- Lines the mouth of a hollow steel stub at a robot's shoulder joint, where 13 leads enter; they must not chafe, and must be tied here.
- Datum: the stub's end face, on its axis.
- Stub: bore 88 mm, outside 100, three M3 threads 6.5 deep on a 94 mm circle.
- A bearing's inner ring, 100 mm bore, sits flush with the end face and must not creep off.
- A motor's tail, 56 mm in diameter, stands on the axis. Leads need 12 mm round it.
- Ties: 3.6 wide, 1.1 thick, round three bundles of 8 mm.
- Moving leads pass 3 mm outside the end face.
- Up to 40 K warmer than at assembly.
- Yearly need: 800.

Leads rub here, so the sleeve is acetal, smooth and easy to turn from tube. Its bore is 81 mm, which leaves 12.5 mm round the motor's tail, and its mouths are chamfered.

A 2.5 mm flange of 106 mm diameter lies on the stub's end and overlaps the bearing's inner ring by 3 mm, so the ring can't walk off. Three countersunk M3 screws hold it and leave no heads in the leads' way.

Acetal grows more than steel. The 87.6 mm pilot has 0.4 mm of play, and 40 K takes 87.6 × 0.00011 × 40 = 0.39 mm.

Behind the pilot the sleeve is 85 mm in diameter, so there is 1.5 mm to the stub for the 1.1 mm ties. They pass through three pairs of 4 mm holes, spaced by 28°, one pair for each bundle.

CAD program (FreeCAD, mm):

```python
"""J2 sleeve."""

import math
import FreeCAD as App
import Part
from FreeCAD import Vector

CLEAR = {2.5: 2.9, 3: 3.4, 4: 4.5, 5: 5.5, 6: 6.6, 8: 9, 10: 11}
SUNK_HEAD = {3: 6.72, 5: 11.2}  # ISO 10642


def ring(pcd, count, centre=(0, 0), first=0.5):
    """Points on a bolt circle; the first lies `first` steps from the x axis."""
    turns = [math.tau * (k + first) / count for k in range(count)]
    return [(centre[0] + pcd / 2 * math.cos(t), centre[1] + pcd / 2 * math.sin(t)) for t in turns]


B6820_WIDTH = 13
J2_BEARING_Y = 65.5
J2_STUB_BORE = 88
J2_SLEEVE_WALL = 2
J2_SLEEVE_L = 12
J2_SLEEVE_PILOT = 2.5
J2_SLEEVE_D, J2_SLEEVE_FLANGE, J2_SLEEVE_SCREWS = 106, 2.5, ring(94, 3, first=0.75)
TIE_Y = 72
TIE_T = 1.1
TIE_HOLE = 4
TIE_BUNDLE = 8
TIE_TURNS = (-28, 0, 28)


def broken(profile):
    """A turned profile whose points (r, z, c) have a chamfer c."""
    points = []
    for before, here, after in zip(profile[-1:] + profile[:-1], profile, profile[1:] + profile[:1]):
        corner = Vector(here[0], 0, here[1])
        if len(here) == 3:
            points += [corner + (Vector(other[0], 0, other[1]) - corner).normalize() * here[2] for other in (before, after)]
        else:
            points.append(corner)
    return points


def turned(profile):
    """Revolves a profile about the z axis."""
    points = broken(profile)
    section = Part.Face(Part.makePolygon(points + points[:1]))
    return section.revolve(Vector(0, 0, 0), Vector(0, 0, 1), 360)


J2_SLEEVE_Y, J2_SLEEVE_R, J2_SLEEVE_FIT = J2_BEARING_Y + B6820_WIDTH, J2_STUB_BORE / 2 - 1.5, J2_STUB_BORE / 2 - 0.2
J2_SLEEVE_BORE = J2_SLEEVE_R - J2_SLEEVE_WALL
J2_SLEEVE = [(J2_SLEEVE_BORE, -J2_SLEEVE_L, 1), (J2_SLEEVE_R, -J2_SLEEVE_L, 0.4), (J2_SLEEVE_R, -J2_SLEEVE_PILOT), (J2_SLEEVE_FIT, -J2_SLEEVE_PILOT, 0.4), (J2_SLEEVE_FIT, 0),
             (J2_SLEEVE_D / 2, 0), (J2_SLEEVE_D / 2, J2_SLEEVE_FLANGE, 1.5), (J2_SLEEVE_BORE, J2_SLEEVE_FLANGE, 1.5)]
TIE_LEGS = [side * (TIE_BUNDLE + TIE_T) / 2 for side in (-1, 1)]

part = turned(J2_SLEEVE)

for turn in TIE_TURNS:
    for x in TIE_LEGS:
        hole = Part.makeCylinder(TIE_HOLE / 2, J2_STUB_BORE, Vector(x, 0, TIE_Y - J2_SLEEVE_Y), Vector(0, 1, 0))
        part = part.cut(hole.rotated(Vector(0, 0, 0), Vector(0, 0, 1), turn))

for x, y in J2_SLEEVE_SCREWS:
    top, down = Vector(x, y, J2_SLEEVE_FLANGE), Vector(0, 0, -1)
    part = part.cut(Part.makeCylinder(CLEAR[3] / 2, J2_SLEEVE_FLANGE + J2_SLEEVE_L, top, down))
    part = part.cut(Part.makeCone(SUNK_HEAD[3] / 2, 0, SUNK_HEAD[3] / 2, top, down))

result = part
Part.show(result)
```
